A 0.8 kg navigation scanner stands on top of a truck's arch, and this part goes between it and the bracket. Take the scanner's vertical axis and the bracket's upper face as datum. The scanner's base is 106 mm square, with four M5 threads on 80 x 60 mm, centred 10 mm ahead of the axis; the bracket has matching holes. The arch's crossbar starts about 39 mm behind the axis and rises 13 to 17 mm above the bracket, so the scanner's rear overhangs it. Two 15 mm connectors leave the scanner's back, 22 mm above its base, and pass over the bar. The scanner must sit level and not rock. Indoor use, 200 a year.

The crossbar sets the height. With the scanner directly on the bracket, its rear would run into the bar. A block 19 mm thick lifts it about 5 mm clear, and puts the connectors some 17 mm above the bar, so their nuts can be turned.

In plan the block is 106 x 86 mm, centred on the screws. Its front is flush with the scanner, and its back ends 33 mm behind the axis, 6 mm before the bar.

I mill it from 6061 plate, which gives two flat, parallel faces in a simple clamping. A recess of 60 x 56 mm, 4 mm deep, leaves only a rim to bear on, so the scanner sits at its screws and cannot rock on a high middle. Four plain 5.5 mm holes let long M5 screws run from the bracket through the block into the scanner, so the block needs no threads. It is anodised black.

CAD program (build123d, mm):

```python
"""Lidar seat. The origin is the middle of the four screws, 10 mm ahead of the scanner's axis, on the bracket's upper face; -y is ahead, z is up."""

from build123d import *

CLEAR = {3: 3.4, 4: 4.5, 5: 5.5, 6: 6.6, 8: 9, 10: 11}  # ISO 273 medium
LIDAR_SEAT_H = 19
LIDAR_W = 106
LIDAR_SCREWS = (80, 60)
LIDAR_SEAT_L = 86


def grid(size, at=(0, 0)):
    """The corners of a rectangle of holes; a size of 0 gives a pair."""
    return [(at[0] + x, at[1] + y) for x in sorted({-size[0] / 2, size[0] / 2}) for y in sorted({-size[1] / 2, size[1] / 2})]


def on(place, spots, z=0):
    return [place * Pos(x, y, z) for x, y in spots]


def holes(places, d, depth=None):
    with Locations(*places):
        Hole(d / 2, depth)


FLAT = Location()
SEAT_RELIEF = (60, 56, 8, 4)

with BuildPart() as part:
    with BuildSketch():
        RectangleRounded(LIDAR_W, LIDAR_SEAT_L, 6)
    extrude(amount=LIDAR_SEAT_H)
    with BuildSketch(Plane.XY.offset(LIDAR_SEAT_H)):  # the lidar bears on the rim only
        RectangleRounded(*SEAT_RELIEF[:3])
    extrude(amount=-SEAT_RELIEF[3], mode=Mode.SUBTRACT)
    holes(on(FLAT, grid(LIDAR_SCREWS)), CLEAR[5])

result = part.part
```
